This part carries three football figures across a tabletop game and links them to the player's hand. All positions are from the middle figure. The other figures sit 80 mm to each side; their bores are 8.15 mm, and each is held by a 2.9 mm tapping screw from behind. Bearings with 8.4 mm bores stand in both side panels, with inner faces 140 mm and outer faces 158 mm from the middle when the rod is centred. The rod slides 40 mm each way and must never leave a bearing. On one side the handle begins at 204 mm, takes 30 mm of rod, and has a tapping screw 12 mm in that should hold on both sides of the axis. A figure, or the grip at 257 mm, may be pulled with 90 N and twisted with 0.34 N m. Handled in heated rooms; 200,000 a year.

The bearings ask for 8 mm, and the 90 N pull decides what fills it. At mid-span, over 286 mm, it bends the rod with 6,435 N mm. A tube with a 1 mm wall, drilled on its stretched side, has a section modulus of about 25 mm³ and sees about 260 MPa. Cold-drawn S355 would bear that. But sideways on the drawn-out grip, 139 mm past the bearing, 90 N gives 364 MPa, a slight overload for S355, which yields at 355 MPa. So the tube is cold-drawn, stress-relieved E355, which yields at 450 MPa and leaves about a fifth in hand. With a 0.5 mm wall the same pull would give about 600 MPa.

The free end is 215 mm from the middle. Drawn 40 mm inwards, it still stands 17 mm beyond the bearing. Pushed 40 mm outwards, it stands 97 mm beyond it, where a bare steel tube with its thin rim could jab a player. So each free end gets a rounded rubber cap that grips 12 mm of the rod, pushed on once the rod is through both bearings; drawn inwards, the cap stays 5 mm clear of the bearing. With 234 mm on the handle's side, the length is 449 mm.

Tube is sawn, chamfered and drilled in a jig, so the 2.3 mm holes lie in one line and the feet match. Figures get a hole in the near wall, the handle one through both. Nickel-chrome plating protects it from hands.

The part in OpenSCAD (millimetres):

```openscad
// Rod, of cold-drawn, stress-relieved E355 tube; a rubber cap goes on its free end.

$fn = 96;

ROD_D = 8;
ROD_FREE = 215;  // from the middle figure to the open end
ROD_GUARD = 204;  // from the middle figure to the handle
ROD_WALL = 1;
ROD_SEAT = 30;
ROD_CHAMFER = 0.3;
SMALL_PILOT = 2.3;
FIGURE_PITCH = 80;
FIGURE_YS = [-FIGURE_PITCH, 0, FIGURE_PITCH];
NECK_SCREW_Z = 12;
NECK_SCREW_Y = -ROD_GUARD - NECK_SCREW_Z;
ROD_HOLES = [
    for (y = FIGURE_YS) [y, ROD_D / 2],
    [NECK_SCREW_Y, ROD_D + ROD_WALL]
];  // place and depth: one wall for a figure, both for the handle
eps = 0.01;

module tube() {
    outer = ROD_D / 2;
    inner = outer - ROD_WALL;
    low = -ROD_GUARD - ROD_SEAT;
    c = ROD_CHAMFER;

    rotate([-90, 0, 0])
        rotate_extrude()
            polygon([
                [inner + c, low],
                [outer - c, low],
                [outer, low + c],
                [outer, ROD_FREE - c],
                [outer - c, ROD_FREE],
                [inner + c, ROD_FREE],
                [inner, ROD_FREE - c],
                [inner, low + c]
            ]);
}

module rod() {
    difference() {
        tube();
        for (hole = ROD_HOLES)
            translate([-ROD_D / 2 - eps, hole[0], 0])
                rotate([0, 90, 0])
                    cylinder(d = SMALL_PILOT, h = hole[1] + eps);
    }
}

rod();
```
